Road wheels of a firefighting vehicle roll on the inside of a rubber track. Each wheel needs a tread that quietens it and spares the track.

Requirements:
- Wheel: an aluminium rim, 114 mm in diameter and 30 mm wide, with a plain cylindrical face.
- Guide horns on the track pass 1 mm beside one edge of the rim, so the tread may not bulge past it when unloaded.
- A neighbouring post limits the outside diameter to 135 mm.
- Load on each wheel: 165 N standing, 1.1 kN at the worst bump.
- Speed: 1.2 m/s.
- Surroundings: water, oil, powder, sunlight and radiant heat.
- Quantity: 1,600 a year.

With oil, sunlight and heat together I choose chloroprene, which stands all three better than natural rubber and doesn't readily feed a flame. At 1,600 a year a two-part compression mould pays, and a plain ring comes out of it along its axis.

The ring is 130 mm outside and 30 mm wide, which leaves about 8 mm of rubber. If the worst bump flattens a patch 30 mm long, the tread gives by 15² / 130 = 1.7 mm, about a fifth of its thickness. The diameter stays 5 mm inside the limit.

The bore is 114.1 mm, so there is room for a thin film of adhesive on the rim. Both outer edges have a 3 mm radius, so that the loaded rubber has somewhere to go before it reaches the guide horns.

The model, in CadQuery:

```python
"""Tyre."""

import cadquery as cq

WHEEL_D = 130
TYRE_T = 8
WHEEL_IN = 30
WHEEL_OUT = 60
RIM_D = WHEEL_D - 2 * TYRE_T

tyre = (
    cq.Workplane("XY")
    .circle(WHEEL_D / 2)
    .extrude(WHEEL_OUT - WHEEL_IN)
    .edges()
    .fillet(3)
    .cut(cq.Workplane("XY").circle(RIM_D / 2 + 0.05).extrude(WHEEL_OUT - WHEEL_IN))
)

result = tyre
```
